Each half of a drone's V tail has a bay in its trailing edge for a moving surface. The part closes the front of that bay, joins upper and lower skin, and carries the surface's three hinges. One pattern must serve both halves, so 240 are needed a year.

- Bay: 383 mm wide, with ends parallel to the line of flight. The hinge line is swept 5.5° to the span.
- The part's rear face stands 9 mm ahead of the hinge line.
- Skins there are about 14 mm apart inside, symmetric about the hinge height.
- Hinge shanks: 4.8 mm in diameter, at 45, 222.5 and 339.5 mm along the hinge line from the bay's upper end, pointing forward through the part.
- Blocks 20 × 11 mm are bonded to its front face round each shank.
- Load: at stall the servo's rod pushes the surface with 47 N, fore and aft.
- Rain, −20 to +50 °C.

This is a long strip with three holes, loaded mostly square to its face at the hinges. The blocks hold the shanks straight, so the strip only has to spread their push into the skins. Birch plywood 3 mm thick does that and takes the same adhesive as its neighbours; a laser cuts it complete. Bare birch does not stand the rain, though, which reaches the rear face through the gaps round the moving surface. So the sheet gets two coats of varnish on that side before it is cut. The front face, the edges and the holes stay bare, as the adhesive must grip wood there; it also seals the edges and the holes.

It is about 384 mm long, a little less than the bay measured along the swept hinge line, because its square-cut ends must clear the slanting ends of the bay. Top and bottom edges follow the skins and give a strip about 14 mm high. They are cut square, while the skins draw together toward the rear, so the bond line is 0.1 mm at the rear face and 0.3 mm at the front one; the adhesive must fill that.

The holes are 4.9 mm, which leaves adhesive room round the shanks and about 4.5 mm of wood above and below. They lie at mid-height, so the same piece fits the other half of the tail, although the hinge spacing is uneven: it is given half a turn in its own plane, which keeps the varnished face at the rear.

The model, in CadQuery:

```python
"""Ruddervator web, drawn flat: x runs along the hinge line from the bay's upper end, y is the height above the hinge line, and z points aft from the middle of the ply.

The tail has axes of its own, in which y points forward. Its edges are given as stations: distances aft of the drone's nose, at y = -station in those axes.
"""

import math
import cadquery as cq

BOND = 0.1  # bond line
PLY = 3
EDGE = 1.6  # added to each half of an aerofoil, so that both skins fit into the trailing edge


def tan(angle):
    return math.tan(math.radians(angle))


class Panel:
    """A tapered flying surface along its own x, with a control surface let into its trailing edge."""

    def __init__(self, origin, nose, tail, foil, wall, flap, flap_chord):
        self.origin = origin
        self.nose = nose
        self.tail = tail
        self.foil = foil
        self.wall = wall
        self.flap = flap
        self.flap_chord = flap_chord

    def edges(self, x):
        """Stations of the leading and the trailing edge."""
        return tuple(at + (x - self.origin) * tan(sweep) for at, sweep in (self.nose, self.tail))

    def height(self, x, station, side, inset=0):
        nose, tail = self.edges(x)
        return side * lining(station - nose, tail - nose, self.foil, side, inset)

    def middle(self, x, station):
        return cq.Vector(x, -station, (self.height(x, station, 1) + self.height(x, station, -1)) / 2)

    def hinge(self, x):
        """The point of the hinge line at x."""
        mid = sum(self.flap) / 2
        return cq.Vector(x, -self.edges(x)[1] + self.flap_chord - HINGE_BACK, self.middle(mid, self.edges(mid)[1] - self.flap_chord + HINGE_BACK).z)

    def at_hinge(self, x):
        """Origin on the hinge line, x along it."""
        return cq.Location(self.hinge(x), cq.Vector(0, 0, 1), -self.tail[1])


TAIL = Panel(origin=0, nose=(1602.5, -5), tail=(1812.5, -5.5), foil=(0.095, 0), wall=0.8, flap=(-458, -75), flap_chord=63)
HINGE_BACK = 4.5
WEB_AHEAD = 9
HINGE_D = 4.8
HINGE_END = 45
HINGE_MID = 30
AFT = cq.Location(cq.Vector(0, 0, 0), cq.Vector(1, 0, 0), 90)


def ordinate(f, chord, foil, side):
    """How far the upper (1) or lower (-1) surface stands off the chord: NACA four-digit thickness on a camber line that peaks early."""
    thickness, camber = foil
    half = 5 * thickness * (0.2969 * f**0.5 - 0.126 * f - 0.3516 * f**2 + 0.2843 * f**3 - 0.1036 * f**4)
    arch = 4 * f * (1 - f)
    return chord * (half + side * camber * arch * (1.4 - 0.8 * f)) + EDGE * arch**0.15


def lining(back, chord, foil, side, inset):
    """The same, that far behind the nose, for the surface that lies inset within the aerofoil."""
    angles = map(math.radians, range(-90, 91, 3) if inset else [0])
    return min(ordinate(min(max((back + inset * math.sin(a)) / chord, 0), 1), chord, foil, side) - inset * math.cos(a) for a in angles)


def hinge_stations(panel):
    return panel.flap[0] + HINGE_END, sum(panel.flap) / 2 + HINGE_MID, panel.flap[1] - HINGE_END


def web_place(panel):
    return panel.at_hinge(panel.flap[0]) * cq.Location(cq.Vector(0, WEB_AHEAD + PLY / 2, 0)) * AFT


panel = TAIL

plane, cosine, skew = cq.Plane(web_place(panel)), math.cos(math.radians(panel.tail[1])), abs(tan(panel.tail[1])) * PLY / 2 + BOND / 2
first, last = ((x - plane.origin.x) / cosine for x in (panel.flap[0] + skew, panel.flap[1] - skew))
spots = [(u, plane.toWorldCoords((u, 0, PLY / 2))) for u in (first + (last - first) * k / 4 for k in range(5))]
top, bottom = ([(u, panel.height(p.x, -p.y, side, panel.wall + BOND) - plane.origin.z) for u, p in spots] for side in (1, -1))

result = (
    cq.Workplane("XY")
    .spline(top)
    .lineTo(*bottom[-1])
    .spline(bottom[-2::-1], includeCurrent=True)
    .close()
    .pushPoints([((x - panel.flap[0]) / cosine, 0) for x in hinge_stations(panel)])
    .circle((HINGE_D + BOND) / 2)
    .extrude(PLY / 2, both=True)  # the rear face, at z = PLY / 2, is varnished against rain; all others stay bare for the adhesive
)
```
